- Lower half of the housing at the top of a trolley's handle; it joins tube, crossbar and controls. A cover closes it on the plane of the tube's axis.
- Datum: upper end of the 28.6 mm handle tube. Plus is toward the user; the handle rises that way at 29 degrees.
- Tube: crossed vertically by 5 mm sleeve nuts at -53 and -21 mm.
- Crossbar: 15.9 mm, across at +82 mm, with a vertical screw through its middle.
- Cover: takes 4.2 mm tapping screws from below, also at +107 mm, 21 mm each side. Its rim has a rebate 2 mm deep.
- Circuit board: 52 x 40 mm, underside 3 mm below the parting, screws at +22 and +64 mm.
- Speed control: 7 mm bush through the end wall at +130 mm, with a 2.8 mm lug beside it.
- Load: 150 N down on the crossbar.
- Rain, strong sun. 5,000 a year.

Sun and rain on a part the user looks at all day suggest ASA, which keeps its colour unpainted. It is a moulded half shell with 2.5 mm walls, 197 mm long and 86 mm across at the crossbar.

Pressing on the bar pushes it down into this half, so the bar lies in a half-round seat here, with two ribs under it and a 13 mm pillar round its screw. Two more pillars take the cover's screws.

Water is kept out by a tongue 1.7 mm high along most of the rim, which stands in the cover's rebate. What still gets in runs down the slope to the tube's seat, so a drain opens there, at -11 mm.

Two posts end 3 mm below the parting to carry the board. The end wall is 3 mm thick and holds half of the bush hole and of the lug's pocket, so the speed control drops in before the cover closes.

The model, in FreeCAD:

```python
"""Handle base. X runs up the handle, with the tube's upper end at x = 335; Z points down from the parting, which is z = 0."""

import math
import FreeCAD as App
import Part
from FreeCAD import Vector

DRAFT = 1
FINE_DRAFT = 0.6
BAR_D = 15.875
HANDLE_TUBE = (22, 335)
SLEEVE_HOLE = 5.2
BOLT_SEAT = 17
BORE_D = 28.8
POD_ROWS = [(264, 18.5, 18.5, 18.5), (300, 18.5, 18.5, 18.5), (328, 19.5, 20, 19), (347, 24, 34, 19), (366, 29, 50, 19), (387, 34, 53, 19.5),
            (417, 43, 45, 20), (445, 36, 33, 19), (469, 22, 19, 16)]
POD_ENDS = (268, 465)
POD_WALL = 2.5
POD_FULLNESS = 0.72
POD_SECTIONS = 20
POD_BOLTS = (282, 314)
BAR_S = 417
POD_SCREWS = [(BAR_S, 0), (442, 21), (442, -21)]
POT_LUG_R = 7.8
POD_END_WALL = 3
LAP_H = 1.7
POD_DRAIN_S = 324
NECK_BEAD = 4
HANDLE_BOARD_S = 378
HANDLE_BOARD_HOLES = 42
HANDLE_BOARD_Z = -3


def oblong(x, y, z, w, l):
    corners = [Vector(x + i * w / 2, y + j * l / 2, z) for i, j in ((1, 1), (-1, 1), (-1, -1), (1, -1))]
    return Part.makePolygon([*corners, corners[0]])


def post(x, y, z0, z1, d, draft=0):
    """A boss or hole along Z, d across at z0; draft widens it toward z1."""
    if not draft:
        return Part.makeCylinder(d / 2, z1 - z0, Vector(x, y, z0))
    d1 = d + 2 * (z1 - z0) * math.tan(math.radians(draft))
    return Part.makeCone(d / 2, d1 / 2, z1 - z0, Vector(x, y, z0))


def boss(x, y, z0, z1, d, hole):
    """A cored boss: d and hole at its free end z0, drafted toward its root z1."""
    return post(x, y, z0, z1, d, FINE_DRAFT).cut(post(x, y, z0, z1, hole, -FINE_DRAFT))


def rod(a, b, d):
    """A hole or pin from a to b."""
    a, b = Vector(*a), Vector(*b)
    return Part.makeCylinder(d / 2, (b - a).Length, a, b - a)


def tapered(x, y, z0, z1, w, l, draft=DRAFT):
    """A block, w by l at z0, that narrows toward z1."""
    by = 2 * (z1 - z0) * math.tan(math.radians(draft))
    return Part.makeLoft([oblong(x, y, z0, w, l), oblong(x, y, z1, w - by, l - by)], True, True)


def rib(x, y, z0, z1, w, l):
    """A rib, w by l at its free edge z0 and thicker toward its root z1."""
    return tapered(x, y, z0, z1, w, l, -FINE_DRAFT)


def eased(rows, count):
    """Rows at even steps, on curves through the given ones that never overshoot."""
    rates = [[(v - u) / (b[0] - a[0]) for u, v in zip(a, b)] for a, b in zip(rows, rows[1:])]
    slopes = [rates[0], *([2 * p * q / (p + q) if p * q > 0 else 0 for p, q in zip(a, b)] for a, b in zip(rates, rates[1:])), rates[-1]]
    out = []
    for i in range(count):
        x = rows[0][0] + (rows[-1][0] - rows[0][0]) * i / (count - 1)
        k = max(j for j in range(len(rows) - 1) if rows[j][0] <= x)
        h = rows[k + 1][0] - rows[k][0]
        t = (x - rows[k][0]) / h
        out.append([(1 + 2 * t) * (1 - t) ** 2 * a + t * (1 - t) ** 2 * h * p + t * t * (3 - 2 * t) * b + t * t * (t - 1) * h * q
                    for a, b, p, q in zip(rows[k], rows[k + 1], slopes[k], slopes[k + 1])])
    return out


def bezier(*poles):
    curve = Part.BezierCurve()
    curve.setPoles(list(poles))
    return curve.toShape()


def arch(x, y0, y1, height, full):
    """One section of a half shell; it starts at z = -1, just beyond the parting, and leans in from there. full: 0.55 is round, 0.8 nearly square."""
    y, half = (y0 + y1) / 2, (y1 - y0) / 2
    at = lambda u, v: Vector(x, y + u * half, v * (height + 1) - 1)
    return Part.Wire([
        bezier(at(1, 0), at(0.98, full), at(full, 1), at(0, 1)),
        bezier(at(0, 1), at(-full, 1), at(-0.98, full), at(-1, 0)),
        Part.makeLine(at(-1, 0), at(1, 0)),
    ])


def half_body(rows, wall=0, full=0.66, count=14):
    """Lofts a half shell's outside through rows (x, y0, y1, height), or with wall its inside."""
    rows = eased(rows, count)
    near = [(rows[max(k - 1, 0)], rows[min(k + 1, count - 1)]) for k in range(count)]
    walls = [[wall * math.hypot(1, (b[i] - a[i]) / (b[0] - a[0])) for i in (1, 2, 3)] for a, b in near]
    sections = [arch(r[0], r[1] + w[0], r[2] - w[1], r[3] - w[2], full) for r, w in zip(rows, walls)]
    return Part.makeLoft(sections, True, False, False, 8)


def pod_plan(by):
    """The housing's outline at its parting, moved inward."""
    rows = eased([r[:2] for r in POD_ROWS], POD_SECTIONS)
    near = [(rows[max(k - 1, 0)], rows[min(k + 1, POD_SECTIONS - 1)]) for k in range(POD_SECTIONS)]
    side = [(s, w - by * math.hypot(1, (b[1] - a[1]) / (b[0] - a[0]))) for (s, w), (a, b) in zip(rows, near)]
    curves = []
    for sign in (1, -1):
        curve = Part.BSplineCurve()
        curve.interpolate([Vector(s, sign * w, 0) for s, w in side])
        curves.append(curve.toShape())
    start, end = [Part.makeLine(Vector(s, w, 0), Vector(s, -w, 0)) for s, w in (side[0], side[-1])]
    plan = Part.Face(Part.Wire([curves[0], end, curves[1], start]))
    return plan.cut(Part.Face(oblong(POD_ENDS[1] - by - 0.2 + 10, 0, 0, 20, 100)))


def pod_lap(outer, inner, short):
    """A band along the rim, for the base's tongue and the cover's rebate; it stops short of the neck, the crossbar and the potentiometer."""
    band = pod_plan(outer).cut(pod_plan(inner))
    for s, w, l in ((POD_ENDS[0], 16, 100), (BAR_S, BAR_D + 3, 100), (POD_ENDS[1], 10, 2 * POT_LUG_R + 6)):
        band = band.cut(Part.Face(oblong(s, 0, 0, w + 2 * short, l + 2 * short)))
    return band


def pod_shell(column, bosses):
    """Half of the handle's housing, open on z = 0. column picks the rows' height above or below; bosses: (x, y, free end, diameter, hole)."""
    rows = [(r[0], -r[1], r[1], r[column]) for r in POD_ROWS]
    middle, length = (POD_ENDS[0] + POD_ENDS[1]) / 2, POD_ENDS[1] - POD_ENDS[0]

    bead = half_body(rows[:2], -1, POD_FULLNESS, 2)
    bead = bead.common(tapered(POD_ENDS[0], 0, 0, 30, 2 * NECK_BEAD, 60))

    room = half_body(rows, POD_WALL, POD_FULLNESS, POD_SECTIONS)
    room = room.common(tapered(middle, 0, 0, 70, length - 2 * POD_END_WALL, 120 - 2 * POD_END_WALL))
    for s in POD_BOLTS:
        room = room.cut(rib(s, 0, 0, 30, 2, 60))
        room = room.cut(post(s, 0, 0, 30, 13.5, DRAFT))
    for y in (24, -24):
        room = room.cut(rib(BAR_S, y, 0, 60, 26, 1.6))
    for x, y, z, d, hole in bosses:
        if hole:
            room = room.cut(boss(x, y, z, 70, d, hole))
        else:
            room = room.cut(post(x, y, z, 70, d, FINE_DRAFT))

    shell = half_body(rows, 0, POD_FULLNESS, POD_SECTIONS).fuse(bead)
    shell = shell.common(tapered(middle, 0, 0, 70, length, 120))
    shell = shell.cut(room)
    shell = shell.cut(rod((260, 0, 0), (HANDLE_TUBE[1] - 12, 0, 0), BORE_D))
    shell = shell.cut(rod((BAR_S, -60, 0), (BAR_S, 60, 0), BAR_D + 0.1))
    shell = shell.cut(rod((POD_ENDS[1] - 5, 0, 0), (POD_ENDS[1] + 1, 0, 0), 7.1))
    for y in (POT_LUG_R, -POT_LUG_R):
        shell = shell.cut(rod((POD_ENDS[1] - 5, y, 0), (POD_ENDS[1] - 1.1, y, 0), 2.9))
    for s in POD_BOLTS:
        shell = shell.cut(post(s, 0, BOLT_SEAT, 30, 9.6, 3))
        shell = shell.cut(post(s, 0, 10, 30, SLEEVE_HOLE))
    return shell


POD_SCREW_SEAT = 11
HANDLE_BOARD_SCREWS = [(HANDLE_BOARD_S + s * HANDLE_BOARD_HOLES / 2, 0) for s in (1, -1)]

tongue = pod_lap(1.4, 2.4, 0.3)
base = pod_shell(3, [*[(x, y, 0, 13, 0) for x, y in POD_SCREWS], *[(x, y, -HANDLE_BOARD_Z, 6.2, 2.4) for x, y in HANDLE_BOARD_SCREWS]])
base = base.fuse(tongue.extrude(Vector(0, 0, -LAP_H))).removeSplitter()
base = base.cut(post(POD_DRAIN_S, 0, 10, 30, 2.5, DRAFT))
for x, y in POD_SCREWS:
    base = base.cut(post(x, y, POD_SCREW_SEAT, 30, 8.8, DRAFT))
    base = base.cut(post(x, y, 0, POD_SCREW_SEAT, 4.5, FINE_DRAFT))

result = base
Part.show(result)
```
